- Carries the claw head of a hand-held fruit picker ahead of its grip; a pull rod runs inside.
- Datum: rear end. The grip covers the first 49 mm and the claw head the last 30 mm. Both are bored for 24 mm round stock, and their stops stand 1,170 mm apart.
- ST2.9 tapping screws enter the underside at 4.5 and 40 mm. Two more enter at 1,151 mm, turned 45 and 135 degrees from the underside, to the left seen from the rear.
- A 22.2 mm spigot enters the front end.
- Loads: 250 N of compression; separately a 200 N pull with a 3 N m twist, up to 163 N a screw.
- A 5 N fruit 1.2 m ahead of the front hand may bend it by 15 mm.
- At most 210 g.
- Rain and damp storage.
- 50,000 a year.

Mass and droop settle this piece together. Drawn 6063-T6 tube, 24 x 0.8 mm, weighs 184 g at 1,170 mm; steel of the same size would weigh 535 g. Its second moment is 3,930 mm⁴, so the fruit bends it by 5 x 1,200³ / (3 x 70,000 x 3,930) = 10 mm.

The 0.8 mm wall leaves a 22.4 mm bore, which gives the spigot 0.1 mm a side. It is also enough for the screws: 163 N on 2.9 x 0.8 mm is 70 MPa.

The tube is sawn to length, and four 2.3 mm pilots are drilled in a jig, each through one wall only. The screws cut their own thread in them. Bare 6063 stands the wet. Both ends are deburred inside and out, as a saw burr can take up the spigot's 0.1 mm a side and cut a hand. Otherwise stock tube does the whole job.

The part in FreeCAD (millimetres):

```python
"""Pole: z runs forward from its rear end, and the underside faces -Y.

POLE_START, HANDLE_SCREWS and YOKE_X count from a point 24 mm behind that end.
"""

import FreeCAD as App
import Part
from FreeCAD import Vector

WALL = 3
POLE_D, POLE_START, POLE_L = 24, 24, 1170
POLE_WALL = 0.8
CRUSH_ANGLE = 45
PILOT = 2.3
HANDLE_SCREWS = (28.5, 64)
YOKE_DEPTH = 30
YOKE_SCREW_Z, YOKE_SEAT = 11, 14.3  # the two front screws: from the claw head's rear face; their heads' seats from the pole's axis
YOKE_X = POLE_START + POLE_L - YOKE_DEPTH

pole = Part.makeCylinder(POLE_D / 2, POLE_L).cut(
    Part.makeCylinder(POLE_D / 2 - POLE_WALL, POLE_L)
)

for x in HANDLE_SCREWS:
    handle_hole = Part.makeCylinder(
        PILOT / 2,
        2 * WALL,
        Vector(0, -POLE_D / 2 - WALL, x - POLE_START),
        Vector(0, 1, 0),
    )
    pole = pole.cut(handle_hole)

yoke_hole = Part.makeCylinder(
    PILOT / 2,
    2 * WALL,
    Vector(YOKE_SEAT, 0, YOKE_X - POLE_START + YOKE_SCREW_Z),
    Vector(-1, 0, 0),
)
for way in (1, -1):
    pole = pole.cut(yoke_hole.rotated(Vector(0, 0, 0), Vector(0, 0, 1), way * CRUSH_ANGLE))

result = pole
Part.show(result)
```
